- Closes the top of a robot vacuum's fan housing, lets air into the impeller, and forms the floor of the suction duct.
- Datum: fan axis; x to the right, y forward, z up from the housing's rim.
- The rim's outside runs through (0, -32.8), (32.8, 0), (-3, 35.8), (-43.8, -5), flares to (-48.3, -32.8), and returns by (-18.2, -32.8). Bosses, 1.7 mm pilots, at (34.6, 6), (-40.3, 15.5), (-12, -32.2).
- The impeller's inlet collar, 24.8 mm across, turns at 15,000 rpm and reaches z 0.8.
- The ABS duct on top has 1.6 mm walls. Its outside is drawn taut round radius 17 at the axis and radius 6 at (±23.6, 26), then runs straight forward to y 36.7. There the flange round its open mouth begins, 62 mm wide and 1.6 mm thick, which hangs down in front of the plate to z -1.15. This joint must be airtight for good.
- Suction in the duct: 1 kPa. Fine dust.
- 60,000 a year.

The load is small: 1 kPa is 1 N on every 1,000 mm². What counts is a tight joint above and a true hole round the impeller. A flat ABS moulding, 1.6 mm thick, gives the hole, and ABS welds to the walls of the ABS duct without a gasket.

Two flat faces are not sure to weld airtight, so a ridge runs along the plate's top, under the middle of the duct's wall: 0.4 mm high, 0.9 mm wide at its foot and 0.1 mm at its tip. It melts in ultrasonic welding and closes the joint at the back and the sides.

No weld reaches the front. The plate stops 0.2 mm short of the duct's flange, which slides down past it as the ridge melts, and that leaves a slit of 56 x 0.2 mm under the mouth. After welding, and before the plate goes onto the housing, the slit is filled from below with ABS cement, flush with the plate and along its whole front edge, so that the cement meets the weld at both ends.

The plate's outline joins the housing's rim, its three screw bosses and the duct's foot, which it passes by 0.2 mm at the sides.

The eye is 26 mm, so the collar turns inside it with 0.6 mm all round. That gap is a compromise: a wider one lets air run back from housing to duct, a tighter one risks rubbing.

A rib 1 mm high and 1.1 mm thick stands just inside the duct's wall and places it for welding. It is open toward the mouth, so nothing lies across the air's way, and it stops 6 mm short of the plate's front edge.

Three 2.4 mm holes take the screws into the housing, which can be opened again with the duct attached.

The part in CadQuery (millimetres):

```python
"""Scroll cover. The origin lies on the fan's axis, at the height of the floor under the robot: the housing's rim is at z 45.2."""

import math
import cadquery as cq

THIN = 1.6
SMALL_BOSS = 4.8
SMALL_CLEAR = 2.4
SIDES = (1, -1)  # right, left


def polar(radius, angle, start=(0, 0)):
    return start[0] + radius * math.cos(math.radians(angle)), start[1] + radius * math.sin(math.radians(angle))


PLENUM_AT = (-33, -116.5)
PLENUM = (27, 29)
CASE_WALL = 1.8
BIN_W = 122
BIN_L = 80
FAN_Y = -100
SCROLL_TOP = 45.2
EYE_D = 26
IMPELLER_D = 58
SCROLL_SCREWS = ((34.6, 6), (-40.3, 15.5), (-12, -32.2))
MOUTH_Y = -61.7
MOUTH_W = 56


def belt(z, *circles):
    """The outline drawn taut round circles (centre, radius)."""
    reach = lambda c, a: c[0][0] * math.cos(math.radians(a)) + c[0][1] * math.sin(math.radians(a)) + c[1]
    outer = [max(circles, key=lambda c: reach(c, a + 0.3)) for a in range(360)]
    ring = [c for c, before in zip(outer, outer[-1:] + outer) if c != before]
    normals = []
    for (a, ra), (b, rb) in zip(ring, ring[1:] + ring[:1]):
        normals.append(math.degrees(math.atan2(b[1] - a[1], b[0] - a[0]) - math.acos((ra - rb) / math.dist(a, b))))
    outline = cq.Workplane("XY", origin=(0, 0, z)).moveTo(*polar(ring[0][1], normals[-1], ring[0][0]))
    for k, (at, r) in enumerate(ring):
        start, (following, rf) = normals[k - 1], ring[(k + 1) % len(ring)]
        sweep = (normals[k] - start) % 360
        outline = outline.threePointArc(polar(r, start + sweep / 2, at), polar(r, start + sweep, at))
        outline = outline.lineTo(*polar(rf, normals[k], following))
    return outline.close()


def volute(z, grow=0):
    """Three arcs that widen from the tongue, and a flare that ends over the exhaust's shaft."""
    r, (x, y), (w, h) = IMPELLER_D / 2 + 2 + grow, PLENUM_AT, PLENUM
    tongue, end = x + w / 2 - 0.5 + grow, y - FAN_Y - h / 2 - grow
    return (
        cq.Workplane("XY", origin=(0, 0, z))
        .moveTo(tongue, -math.sqrt(r**2 - tongue**2))
        .threePointArc((0, -r), (r, 0))
        .threePointArc(polar(r + 3, 45, (-3, 0)), (-3, r + 3))
        .threePointArc(polar(r + 8, 135, (-3, -5)), (-r - 11, -5))
        .lineTo(x - w / 2 - grow, end)
        .lineTo(tongue, end)
        .close()
    )


def duct_plan(z, inset=0):
    wide = MOUTH_W / 2 + THIN
    return belt(z, ((0, 0), EYE_D / 2 + 4 - inset), *(((side * (wide - 6), y), 6 - inset) for side in SIDES for y in (26, 60)))


def behind(y):
    """The space behind the given y, to trim the duct's outlines."""
    return cq.Workplane("XY", origin=(0, -BIN_L, 0)).box(2 * BIN_W, BIN_L + y, 60, centered=(True, False, False))


top, front = SCROLL_TOP + THIN, MOUTH_Y - FAN_Y - THIN - 0.2

# ABS cement fills the 0.2 before the duct's flange
plate = volute(SCROLL_TOP, CASE_WALL).extrude(THIN)
plate = plate.union(duct_plan(SCROLL_TOP, -0.2).extrude(THIN).intersect(behind(front)))
for at in SCROLL_SCREWS:
    lug = belt(SCROLL_TOP, (at, SMALL_BOSS / 2 + 0.1), (tuple(v * 0.9 for v in at), 1.5))
    plate = plate.union(lug.extrude(THIN))

# locates the duct
locator = duct_plan(top, THIN + 0.1).extrude(1).cut(duct_plan(top, THIN + 1.2).extrude(1)).intersect(behind(front - 6))

# The ridge under the middle of the duct's wall, which melts in welding
ridge = (
    duct_plan(top, THIN / 2 - 0.45)
    .extrude(0.4, taper=45)
    .cut(duct_plan(top, THIN / 2 + 0.45).extrude(0.4, taper=-45))
    .intersect(behind(front))
)

holes = (
    cq.Workplane("XY", origin=(0, 0, SCROLL_TOP))
    .circle(EYE_D / 2)
    .pushPoints(SCROLL_SCREWS)
    .circle(SMALL_CLEAR / 2)
    .extrude(THIN)
)

result = plate.cut(holes).union(locator).union(ridge)
```
